A robot joint's brake has a slipping clutch on the motor's rotor. A steel ring, 1.5 mm thick, is squeezed between two linings, and I need the lining.

Both linings turn with the rotor's sleeve, which is 43 mm across and has two flats 40.6 mm apart. They must slide along it, since springs press the stack together with about 450 N. The steel ring's plain face reaches from a bore of 43.2 mm to 56 mm across. Behind one lining is a nut of 52 mm outside diameter, behind the other a wave spring of 43.5 by 51.6 mm. After running in, the nut is turned by up to 0.3 mm either way to set the slip, which changes the force by about 60 N, and is then locked. Allow about 1 mm of thickness for each.

The clutch should slip at 2.4 to 2.8 N m, smoothly and many times, with a film of oil. Two per joint and three such joints per arm make 12,000 a year.

Phosphor bronze slides on oiled steel without seizing, and its friction of roughly 0.10 to 0.15 suits the spring. With 0.12 the two faces slip at 2 × 450 × 0.12 × 0.0238 = 2.6 N m, in the middle of the range. At 450 N, friction of 0.10 or 0.15 would give 2.1 or 3.2 N m, both outside it, so the nut has to set each clutch: about 505 N gives 2.4 N m at 0.10, and 390 N gives 2.8 N m at 0.15. Both are within its travel.

The ring is 52 mm outside, the same as the nut, so the lining on that side is backed over its full width. On the steel ring that gives about 660 mm² of contact and 450 / 660 = 0.7 MPa, gentle for an oiled face.

The bore copies the sleeve with 0.2 mm of play: 43.2 mm round, with flats 40.8 mm apart. The flats take the torque, so the sliding happens on the bronze face and not in the bore.

At 0.8 mm thick it's a flat blank, laser cut from sheet. Both faces are alike, so it can't be fitted the wrong way round.

The part in CadQuery (millimetres):

```python
"""Large friction ring."""

import cadquery as cq

BRAKE_PLAY = 0.2

# Brake: a pin catches a light toothed ring, which three nested wave washers hold between oiled friction rings that are keyed to the rotor.
sleeve_r, sleeve_flat = 21.5, 20.3
lining_r, lining = 26, 0.8

bore = (
    cq.Workplane("XY")
    .circle(sleeve_r + BRAKE_PLAY / 2)
    .extrude(lining)
    .intersect(
        cq.Workplane("XY")
        .rect(2 * lining_r, 2 * sleeve_flat + BRAKE_PLAY)
        .extrude(lining)
    )
)

ring = cq.Workplane("XY").circle(lining_r).extrude(lining).cut(bore)

result = ring
```
